A welding positioner's table is driven by a pinion on a gearhead shaft too weak for the whole tooth force. This part holds a second bearing above the pinion. Heights are above the head's top plate.

- Bearing 35 × 47 × 7 mm, from 39 to 46 mm high. It passes on up to 2.1 kN radially, in either turning direction.
- The gearhead alone locates the shaft lengthwise. The shaft's exact place is known only once the motor is bolted down.
- Pinion: 52 mm across, up to 38 mm high.
- Table gear: 268 mm across, axis 155 mm away, from 13 to 38 mm high. A 250 mm flange turns above it.
- Guard: lid at 49 mm. The wall's inside is a belt round two circles, of radius 151.5 mm about the gear's axis and 48.5 mm about the pinion's.
- Plate: at least 7 mm thick, with M6 threads ±7 mm along the line of axes and ±42 mm across it.
- 300 a year.

The bearing needs a stiff bridge within 49 mm of height, and one that leaves the shaft free lengthwise. I mill it from one block of S235.

- **Arch:** 58 mm wide, 3 mm clear on each side of the pinion. Its underside, at 39 mm, passes 1 mm above the gear.
- **Waist:** 28 mm radius, which leaves 155 − 28 − 125 = 2 mm to the turning flange.
- **Seat:** 47 mm bore, 7.5 mm deep under a 1.5 mm lip. The 7 mm ring can float by 0.5 mm.
- **Feet:** the force lies mostly across the line of axes, where the screws stand 84 mm apart. With 20° teeth, that share puts 2.1 kN × cos 20° × 42.5 / 84 / 2 = 0.50 kN on each of two M6 screws. Along the line they stand only 14 mm apart, and the rest puts 2.1 kN × sin 20° × 42.5 / 14 / 2 = 1.09 kN on each of two. The screw that bears both has 1.6 kN, which is modest beside the 9 kN or so to which an M6 of class 8.8 is tightened.
- **Holes:** 6.6 mm, so the yoke can settle on the bearing before its screws are tightened. Counterbores 9 mm deep sink the heads below the lid.

CAD program (build123d, mm):

```python
"""Pinion yoke. Stands astride the pinion and takes over half of the tooth force off the gearhead. It centres itself on the bearing before it is screwed tight"""

from math import acos, atan2, degrees, hypot
from build123d import *

CLEAR = {3: 3.4, 4: 4.5, 5: 5.5, 6: 6.6, 8: 9, 10: 11, 12: 13.5}
UP = (0, 0, 1)
HEAD_TOP = 510
PINION_W = 35
PINION_Z = 513
OUTBOARD_D = 47
OUTBOARD_SEAL_D = 44
HUB_SHOULDER = 1
HUB_SEAT_Z = PINION_W + HUB_SHOULDER
YOKE_R, YOKE_H, YOKE_CORNER_R, YOKE_SPAN, YOKE_FILLET, YOKE_LIP, YOKE_SINK_D, YOKE_SINK = 28, 48, 9, 58, 2, 1.5, 11, 9
YOKE_ARCH, YOKE_HOLES = PINION_Z + HUB_SEAT_Z - HEAD_TOP, (14, 84)


def corners(dx, dy, centre=(0, 0)):
    return [(centre[0] + i * dx / 2, centre[1] + j * dy / 2) for i in (-1, 1) for j in (-1, 1)]


def at_z(z):
    return Plane.XY.offset(z)


def circles(plane, d, spots=((0, 0),), bore=0):
    with BuildSketch(plane) as sketch:
        with Locations(*spots):
            Circle(d / 2)
            if bore:
                Circle(bore / 2, mode=Mode.SUBTRACT)
    return sketch.sketch


def rectangles(plane, w, h, spots=((0, 0),), r=0):
    with BuildSketch(plane) as sketch:
        with Locations(*spots):
            RectangleRounded(w, h, r) if r else Rectangle(w, h)
    return sketch.sketch


def cut(sketch, depth, both=False):
    extrude(sketch, amount=depth, both=both, mode=Mode.SUBTRACT)


def drill(plane, d, depth, spots=((0, 0),), both=False):
    cut(circles(plane, d, spots), depth, both)


def rims(builder, d, *heights):
    """The circular edges of diameter d about z at these heights."""
    return [e for e in builder.edges().filter_by(GeomType.CIRCLE)
            if abs(e.radius - d / 2) < 1e-3 and any(abs(e.arc_center.Z - z) < 1e-3 for z in heights)]


x, y = (pitch / 2 for pitch in YOKE_HOLES)
lean = degrees(atan2(y, x) - acos((YOKE_R - YOKE_CORNER_R) / hypot(x, y)))
with BuildPart() as yoke:
    with BuildSketch():
        with BuildLine():
            waist = CenterArc((0, 0), YOKE_R, -lean, 2 * lean)
            for side in (-1, 1):
                corner = CenterArc((x, side * y), YOKE_CORNER_R, side * lean, side * (90 - lean))
                Line(waist @ (side > 0), corner @ 0)
                Line(corner @ 1, (0, side * (y + YOKE_CORNER_R)))
            mirror(about=Plane.YZ)
        make_face()
    extrude(amount=YOKE_H, dir=UP)
    cut(rectangles(Plane.YZ, YOKE_SPAN, 2 * YOKE_ARCH, r=YOKE_FILLET), YOKE_R, both=True)
    drill(Plane.XY, OUTBOARD_D, YOKE_H - YOKE_LIP)  # the outer ring floats under the lip, as the gearhead locates the shaft
    drill(Plane.XY, OUTBOARD_SEAL_D, YOKE_H)
    chamfer(rims(yoke, OUTBOARD_D, YOKE_ARCH), 0.5)
    with Locations(at_z(YOKE_H)), Locations(*corners(*YOKE_HOLES)):
        CounterBoreHole(CLEAR[6] / 2, YOKE_SINK_D / 2, YOKE_SINK)

result = yoke.part
```
